Two cross pins are needed in the swinging yoke of a circuit breaker's handle, to one design. Sideways positions count from the centre plane.

- **Yoke:** two legs 1.5 mm thick, outer faces at 20.1 mm, with 4.1 mm holes. Pins go in from the right, by hand.
- **First pin:** holds two spring hooks at 8.7 mm left and right, 172 N each.
- **Second pin:** pushes a lever in the centre plane to reset the breaker. A hand's 100 N at 50 mm from the pivot becomes 100 × 50 / 18.3 = 273 N here.
- **Same pin, left end:** must also push a plastic lever lying 22.9 to 25.5 mm out.
- **Handle stop:** at full reset, the second pin must meet the edges of both frame walls, 20.3 to 21.8 mm out, when its axis is 3.5 mm from them.
- **Cover:** at least 3.7 mm above the first pin's axis.
- **Quantity:** 200,000 a year.

Bending sets the diameter. The reset load acts midway between legs 38.7 mm apart: 273 × 38.7 / 4 = 2,640 N mm. At 4 mm that gives 420 MPa. At 3 mm it would be about 1,000 MPa. The springs give less, 172 × 10.65 / 6.28 = 292 MPa. A boron bolt steel, 23MnB4, heads cold while soft and is then hardened.

- **Head.** 7 mm across and 1.3 mm thick, it holds the pin on the right. Its 3.5 mm radius is also the handle's stop against the frame.
- **Groove.** Rolled to 3.2 mm, it takes a standard clip on the left. The clip is 7 mm across too, so both sides of the frame stop the handle together.
- **Grip.** 40.4 mm between head and groove, 0.2 mm more than the yoke.
- **Tail.** It runs 4.5 mm past the groove, to 25.35 mm from the centre, and so reaches the plastic lever. The spring pin does not need it, but one design then serves both.

A 0.6 mm chamfer leads it into the holes. It is zinc plated.

The model, in CadQuery:

```python
"""Yoke pin, standing on its head. z = 0 is the head's underside, 20.2 mm right of the centre plane; +z points left in the breaker."""

import cadquery as cq

PITCH = 30
SHEET = 1.5
PIN_D = 4
FRAME_X = 21.8
YOKE_X = 20.1
PINS = {  # head, grip, tail
    "cradle": (6, 2 * FRAME_X + 0.2, 1.4), "yoke": (7, 2 * YOKE_X + 0.2, 4.5), "knee": (5.5, PITCH + SHEET + 0.2, 1.5), "lever": (5.2, 5.4, 1.4)}
GROOVE_D, GROOVE_W = 3.2, 0.65  # DIN 6799 clip
PIN_HEAD = 1.3
LEAD_IN = 0.6

kind = "yoke"

head, grip, tail = PINS[kind]
r, end = PIN_D / 2, grip + GROOVE_W + tail

result = (
    cq.Workplane("XZ")
    .polyline([
        (0, -PIN_HEAD), (head / 2, -PIN_HEAD), (head / 2, 0), (r, 0),
        (r, grip), (GROOVE_D / 2, grip), (GROOVE_D / 2, grip + GROOVE_W), (r, grip + GROOVE_W),
        (r, end - LEAD_IN), (r - LEAD_IN, end), (0, end),
    ])
    .close()
    .revolve(360, (0, 0, 0), (0, 1, 0))
    .faces("<Z").edges().fillet(0.3)
)
```
